A steering leg is a steel tube, 152.4 mm outside with a 9.53 mm wall, that turns in two taper roller bearings. This part gives the tube its upper bearing seat and the means to set both bearings. The cone has a bore of 165.1 mm and is 24 mm long; its back lies 26.2 mm above the datum, the lower end of the seat. A slotted nut M165 × 3, 26 mm wide, bears on that back; its own locking insert keeps it from turning, so it needs no keyway. The lower bearing's cone, of the same bore, also comes down over this part from above. Inside the tube a guide slides in a honed bore of 133.3 mm, which must stay round and free. Two key strips lie in it at 0° and 180°. The seat takes about 13 kN sideways, and the nut the leg's hanging weight, 3 kN. Four are needed a year.

The lower cone must slide over the whole part, so nothing on it may exceed 165.1 mm. The seat is 165.06 mm, a sliding fit that lets the nut set the bearings. The thread above is M165, and the skirt below is 164.5 mm.

A weld would pull the seat and the honed tube out of round. The bore, 152.6 mm, is therefore bonded to the tube with retaining compound, and six 16 mm pins back it up through the 40 mm skirt. Their holes start at 30°, clear of the keys, and the 14 mm pins end just short of the honed bore. The 152.6 mm hold for a tube of exactly 152.4 mm: a drawn tube can be some tenths off, so I measure it first and bore its journal 0.2 mm larger.

The thread runs from 25 to 60 mm above the datum, so the nut, from 26.2 to 52.2 mm, is fully engaged. A 5 mm relief lets the threading tool run out; there the wall is thinnest, 3.95 mm. I turn it from S355 hollow bar, which saves boring out a solid.

The part in CadQuery (millimetres):

```python
"""Threaded journal. The upper cone slides on its seat; the nut on its thread sets both bearings, and carries the hanging leg. Bonded on the tube, and pinned through the skirt under z = 0."""

import cadquery as cq

STEER_TUBE = (152.4, 9.53)
UPPER_JOURNAL = (165, 60, 3)
UPPER_SEAT = (165.06, 20)
THREAD_RELIEF = (160.5, 5)
JOURNAL_BORE = STEER_TUBE[0] + 0.2
UPPER_SKIRT = (164.5, 40)
RING_PIN = 16
RING_PINS = (6, 30)
UPPER_PIN_L = 14
UPPER_PIN_AT = -UPPER_SKIRT[1] / 2


def spin(points):
    """An outline of (radius, height), revolved about z."""
    return cq.Workplane("XZ").polyline(points).close().revolve(360, (0, 0, 0), (0, 1, 0))


def pin_holes(diameter, z, depth):
    """The holes of a ring of pins, from a cylinder's surface."""
    count, start = RING_PINS
    pin = cq.Workplane("YZ", origin=(diameter / 2 - depth, 0, z)).circle(RING_PIN / 2).extrude(depth)
    holes = cq.Workplane("XY")
    for k in range(count):
        holes = holes.add(pin.rotate((0, 0, 0), (0, 0, 1), start + 360 * k / count))
    return holes.combine()


(size, length, _), (seat, seat_l), (root, width), (skirt, skirt_l), bore = UPPER_JOURNAL, UPPER_SEAT, THREAD_RELIEF, UPPER_SKIRT, JOURNAL_BORE / 2
journal = spin([(bore, -skirt_l), (skirt / 2, -skirt_l), (skirt / 2, -1), (seat / 2, 0), (seat / 2, seat_l), (root / 2, seat_l), (root / 2, seat_l + width), (size / 2, seat_l + width),
                (size / 2, length - 2), (size / 2 - 2, length), (bore, length)])
journal = journal.cut(pin_holes(skirt, UPPER_PIN_AT, UPPER_PIN_L))

result = journal
```
